This cover holds two gearmotors down in their tray inside a cat toy, and the tray's rim, 60.4 × 15 mm, lies level with the motors' tops, 5 mm above the axle. Measured from the axle's centre, it takes two 2 mm screws 13 mm out and 9.2 behind, passes under body walls 23 mm out whose openings end 6.55 mm up, closes the tray's end notches over the motors' 4 mm bushes, which lie on the axle and start 28.5 mm out, and leaves free a 3.2 mm switch stem running fore and aft 5.9 mm up and the motor leads, which rise 3.5 mm out and 4 mm before and behind the axle. It also holds upright a lamp board, 18 wide and 1 mm thick, 27 mm out at each end, and backs a circuit board whose rear face is 8.5 mm in front of the axle, where a USB plug is pushed in 11.2 mm up; 60,000 a year are needed.

One ABS injection moulding does four jobs here, and all its features stand up or down from a flat plate, so the mould simply opens.

- **Plate:** 1.5 mm thick, which just fills the height between rim and body walls. Those walls also hold down the front edge, so two screws at the back are enough. A spine 42 mm long and 2.2 mm high stiffens it.
- **Bushes:** a tongue at each end reaches down to 0.1 mm above the bush.
- **Stem and leads:** the middle is cut back to a strip 6 mm wide, so the leads can be laid in from the side with their plugs on. An arch of 2.1 mm inner radius spans the stem with 0.5 mm to spare.
- **Lamp boards:** slotted posts 6 mm high have small crush ribs, each flattened by 0.1 mm, so the boards need no screw or glue.
- **USB push:** two props, 1.2 mm thick and 5.8 mm either side of centre, rise to 12 mm, just above the plug's line.

The part in build123d (millimetres):

```python
"""Clamp."""

from build123d import *

RIB_DRAFT = 0.6
PLAY = 0.1  # a side, round what a pocket locates
CRUSH, CRUSH_R = 0.1, 0.3  # by this a crush rib is flattened, and its radius
SLOT_PLAY = 0.3
CLEAR_D = 2.2
TUBE_D = 6.6
MOTOR_H = 10
MOTOR_FACE_X = 28.5
BUSH_D = 4
CARRIER_X, CARRIER_Y, CARRIER_Z = 30.2, 7.5, 6.5
CLAMP_SCREWS = [(-13, 9.2), (13, 9.2)]
BAY_X = 5.2
ARCH_Y = 3
ARCH_GAP = 0.5
STOP_T = 1.2
SPINE_X, SPINE_H, PROP_Z = 21, 2.2, 12
POST_T, POST_H, POST_LAP = 1.2, 6, 1.6
BOARD_T = 1.6
BOARD_FRONT_Y = -10.1
BOARD_BACK_Y = BOARD_FRONT_Y + BOARD_T
SWITCH_Z = 5.9  # height of the switch's stem above the axle
STEM_D = 3.2
LIGHT_X = 27
LIGHT_W = 18
LIGHT_T = 1
ABOVE = (Align.CENTER, Align.CENTER, Align.MIN)
BELOW = (Align.CENTER, Align.CENTER, Align.MAX)


def turned(points):
    """A solid about Z from its outline of (radius, height)."""
    with BuildPart() as part:
        with BuildSketch(Plane.XZ):
            with BuildLine():
                Polyline(*points, close=True)
            make_face()
        revolve(axis=Axis.Z)
    return part.part


def crush_rib(length):
    """A thin round rib that stands on the origin and ends in a ramp."""
    return turned([(0, 0), (CRUSH_R, 0), (CRUSH_R, length), (0, length + 4 * CRUSH_R)])


under, post_x = MOTOR_H / 2, LIGHT_X + LIGHT_T / 2
slot_w, slot_l = LIGHT_T + 2 * PLAY, LIGHT_W + SLOT_PLAY
post_w, post_y = slot_w + 2 * POST_T, slot_l / 2 + POST_T
plate, tunnel = CARRIER_Z - under, STEM_D / 2 + ARCH_GAP
with BuildPart() as clamp:
    with BuildSketch(Plane.XY.offset(under)):
        RectangleRounded(2 * CARRIER_X, 2 * CARRIER_Y, 0.5)
        with GridLocations(2 * post_x, 0, 2, 1):
            Rectangle(post_w, 2 * post_y)
        with Locations(*CLAMP_SCREWS):
            Circle(TUBE_D / 2 - 0.5)
            Circle(CLEAR_D / 2, mode=Mode.SUBTRACT)
        # The motors' leads, with their plugs on, are laid into these bays from the side
        with GridLocations(0, 2 * CARRIER_Y, 1, 2):
            Rectangle(2 * BAY_X, 2 * (CARRIER_Y - ARCH_Y), mode=Mode.SUBTRACT)
    extrude(amount=plate)
    with Locations((0, 0, CARRIER_Z)):
        Box(2 * SPINE_X, STOP_T, SPINE_H, align=ABOVE)
    # Arch over the switch's stem
    with BuildSketch(Plane.XZ):
        with Locations((0, SWITCH_Z)):
            Circle(tunnel + plate)
        with Locations((0, under)):
            Rectangle(2 * BAY_X, 2 * BAY_X, align=(Align.CENTER, Align.MIN), mode=Mode.INTERSECT)
    extrude(amount=ARCH_Y, both=True)
    with BuildSketch(Plane.XZ):
        with Locations((0, SWITCH_Z - tunnel)):
            SlotCenterToCenter(2 * tunnel, 2 * tunnel, rotation=90)
    extrude(amount=ARCH_Y, both=True, mode=Mode.SUBTRACT)
    # Two props back the main board on either side of the USB socket
    with BuildPart(mode=Mode.PRIVATE) as props:
        with BuildSketch(Plane.XY.offset(under)):
            with Locations((0, BOARD_BACK_Y)), GridLocations(2 * BAY_X + STOP_T, 0, 2, 1):
                Rectangle(STOP_T, -BOARD_BACK_Y, align=(Align.CENTER, Align.MIN))
        extrude(amount=PROP_Z - under, taper=RIB_DRAFT)
        chamfer(props.edges().filter_by(Axis.X).group_by(Axis.Z)[-1].group_by(Axis.Y)[-1], PROP_Z - CARRIER_Z - SPINE_H)
    add(props.part)
    # Slotted posts for the light boards, with crush ribs that hold them
    with BuildSketch(Plane.XY.offset(CARRIER_Z)):
        with GridLocations(2 * post_x, 2 * post_y - POST_T - POST_LAP, 2, 2):
            Rectangle(post_w, POST_T + POST_LAP)
        with GridLocations(2 * post_x, 0, 2, 1):
            Rectangle(slot_w, slot_l, mode=Mode.SUBTRACT)
    extrude(amount=POST_H, taper=RIB_DRAFT)
    with Locations((0, 0, CARRIER_Z)), GridLocations(2 * post_x, slot_l - 1.2 * POST_LAP, 2, 2), GridLocations(LIGHT_T + 2 * (CRUSH_R - CRUSH), 0, 2, 1):
        add(crush_rib(POST_H - 2))
    # Tongues that close the carrier's notches over the bushes
    with Locations((0, 0, under)), GridLocations(2 * (MOTOR_FACE_X + PLAY) + STOP_T, 0, 2, 1):
        Box(STOP_T, BUSH_D, under - BUSH_D / 2 - PLAY, align=BELOW)

result = clamp.part
```
